Please design the adapter that carries a ball-throwing wheel on a small DC motor. Two per machine, 12,000 a year.

All distances run from the motor's mounting face. The shaft is 2.3 mm in diameter, plain, and ends at 12 mm with a 0.1 mm chamfer. The motor's bearing boss, 10 mm across, stands out 2 mm and must not be touched. The wheel has a moulded plastic hub with a 5.9 mm bore. The hub starts at 6.5 mm, is 14.2 mm long, and must come off for a new tyre. The middle of its tread belongs at 11.5 mm.

The motor drives the wheel at up to 9,500 rpm with no more than 0.018 N m, and each ball presses it sideways with about 15 N. It must run true, and it must neither slip on the shaft nor walk off it. Used indoors.

At this speed a set screw would push the wheel off centre, so the shaft is held by a press fit all round. The motor's torque asks for little: 0.018 N m at a radius of 1.15 mm is 16 N of grip.

The bore is 2.28 mm and ends in a step 9 mm deep. With the shaft's end against that step, the arbor stands 3 mm off the mounting face, 1 mm clear of the boss. The first 3 mm of the bore are opened to 2.5 mm to guide the shaft in, which leaves 6 mm of grip.

The pilot hole between bore and thread is 1.5 mm, so that the step is a sure stop. The shaft's chamfer leaves an end face of just 2.1 mm, which so has 0.3 mm of flat seat all round. With a pilot of 2.1 mm no flat would meet flat, and the press could drive the arbor on toward the boss.

A flange, 9 mm across and 3.5 mm thick, sets the hub at 6.5 mm. The 6 mm body is a press fit in the hub. It ends 0.2 mm short of the hub, so that an M3 screw in its end, with a washer 7 mm across, clamps the hub and not the arbor. The washer is needed: the screw's pan head is 5.6 mm across and would pass into the hub's bore.

Free-cutting brass suits the small bore and thread. Body and flange are turned in one chucking; the bore is reamed from the parted end.

CAD program (CadQuery, mm):

```python
"""Arbor; z = 0 is the flange's face toward the motor, 3 mm off the mounting face. Pressed to the bore's step while the press backs the shaft's rear end; the wheel is pressed on its plain body and held by a screw and washer."""

import cadquery as cq

MOTOR_SHAFT_D = 2.3
MOTOR_SHAFT_L = 12
ARBOR_GAP, ARBOR_L, ARBOR_D, ARBOR_FLANGE_D, ARBOR_FLANGE_T, ARBOR_TAP = 3, 17.5, 6, 9, 3.5, 6.5
ARBOR_BORE, ARBOR_BORE_L, ARBOR_LEAD_L, ARBOR_PILOT = MOTOR_SHAFT_D - 0.02, MOTOR_SHAFT_L - ARBOR_GAP, 3, 1.5  # the pilot leaves a seat for the shaft's chamfered end

arbor = (
    cq.Workplane("XY")
    .circle(ARBOR_D / 2)
    .extrude(ARBOR_L)
    .faces(">Z")
    .chamfer(0.5)
    .union(cq.Workplane("XY").circle(ARBOR_FLANGE_D / 2).extrude(ARBOR_FLANGE_T))
    .faces("<Z")
    .workplane(origin=(0, 0, 0))
    .hole(ARBOR_PILOT)
    .faces("<Z")
    .workplane(origin=(0, 0, 0))
    .cboreHole(ARBOR_BORE, 2.5, ARBOR_LEAD_L, depth=ARBOR_BORE_L)
    .faces(">Z")
    .workplane(origin=(0, 0, ARBOR_L))
    .cboreHole(2.5, 3, ARBOR_TAP, depth=ARBOR_TAP + 0.9)
)

result = arbor
```
